This conductor rides on a gel tank's lid and links a cathode wire to a spring arm in the tank, sliding on and off as the lid moves. Its datum is a 2.9 mm screw that clamps it up against a flat seat with a channel 7.3 mm wide: the wire's 5 mm eye sits 8 mm outward along the channel under an M3 screw and 7 mm washer, and the spring's crest, with the lid shut, touches 8 mm inward and 4.6 mm below the seat, pressing outward with up to 7 N; the crest is rounded to 2.9 mm and springs 1.4 mm. Contact should last for the first 13.5 mm of lift, until the lid's shrouded sockets have left their plugs, so that a live circuit breaks in them and not here; the arm may arrive some 2 mm off its place, nothing may reach 19.6 mm below the seat, splashes of buffer are usual, and 8,000 are made a year.

The spring is in the tank, so this half can be stiff: brass sheet 1.5 mm thick and 7 mm wide, laser-cut, bent and gilded against the splashes. The foot lies in the channel with a 3.2 mm clearance hole. At 8 mm outward it is tapped M3, so the wire is clamped on metal.

A tongue bends down with its inner face 8 mm from the screw. It runs straight to 14.1 mm below the seat, which keeps full pressure for 9.5 mm of lift. The last 4 mm splay outward by 15° to gather an arm that arrives off its line, and the tip ends 18 mm down. The splay falls away by 1.1 mm, less than the arm's 1.4 mm of spring, so an arm on its line follows it to the tip, at 13.6 mm of lift, and its round crest lets go at about 15 mm, after the sockets. With 7 N at the tip, the section across the screw hole sees 7 x 17.2 / 1.43 mm³, about 85 MPa, which is low for brass.

The part in CadQuery (millimetres):

```python
"""Cathode contact."""

import math

import cadquery as cq

SCREW_CLEAR = 3.2
TERMINAL_D = 3
WASHER_D = 7
PLATE_T = 1.5
LUG_T = 2.4
UPPER_Y = 28
TONGUE_Y = 20
TONGUE_END = -20.5
CATHODE_TERMINAL_Y = 36
TONGUE_LEAD, TONGUE_SPLAY = 4, 15  # the tongue's tip turns out, and gathers the tank's spring arm under a cocked lid
STRIP_W = 7
STRIP_R = 1.5
PLATE_BEND = 1.5

half = PLATE_T / 2
splay = math.radians(TONGUE_SPLAY)
tongue, lead = TONGUE_Y + half - UPPER_Y, TONGUE_END + LUG_T + TONGUE_LEAD
tip_y = tongue + TONGUE_LEAD * math.sin(splay)
tip_z = lead - TONGUE_LEAD * math.cos(splay)
across_y, across_z = half * math.cos(splay), half * math.sin(splay)
miter = half * math.tan(splay / 2)
foot_end = CATHODE_TERMINAL_Y - UPPER_Y + WASHER_D / 2 + 0.5

# The (y, z) corners of the two bends, on the outside and the inside of the strip
outer = [(tongue - half, 0), (tongue - half, lead - miter)]
inner = [(tongue + half, lead + miter), (tongue + half, -PLATE_T)]


def bend_edges(corners):
    """A selector for the edges across the strip at these (y, z) corners."""
    first, second = [cq.selectors.NearestToPointSelector((0, y, z)) for y, z in corners]
    return first + second


contact = (
    cq.Workplane("YZ")
    .polyline(
        [
            (foot_end, 0),
            *outer,
            (tip_y - across_y, tip_z - across_z),
            (tip_y + across_y, tip_z + across_z),
            *inner,
            (foot_end, -PLATE_T),
        ]
    )
    .close()
    .extrude(STRIP_W / 2, both=True)
)
contact = contact.edges("|X").edges(bend_edges(outer)).fillet(PLATE_BEND + PLATE_T)
contact = contact.edges("|X").edges(bend_edges(inner)).fillet(PLATE_BEND)

# Round corners at both ends of the strip
contact = contact.edges().filter(lambda e: abs(e.Length() - PLATE_T) < 0.001).fillet(STRIP_R)

screw_hole = cq.Workplane("XY").circle(SCREW_CLEAR / 2).extrude(-PLATE_T)
terminal_hole = (
    cq.Workplane("XY")
    .center(0, CATHODE_TERMINAL_Y - UPPER_Y)
    .circle(TERMINAL_D / 2)
    .extrude(-PLATE_T)
)

result = contact.cut(screw_hole).cut(terminal_hole)
```
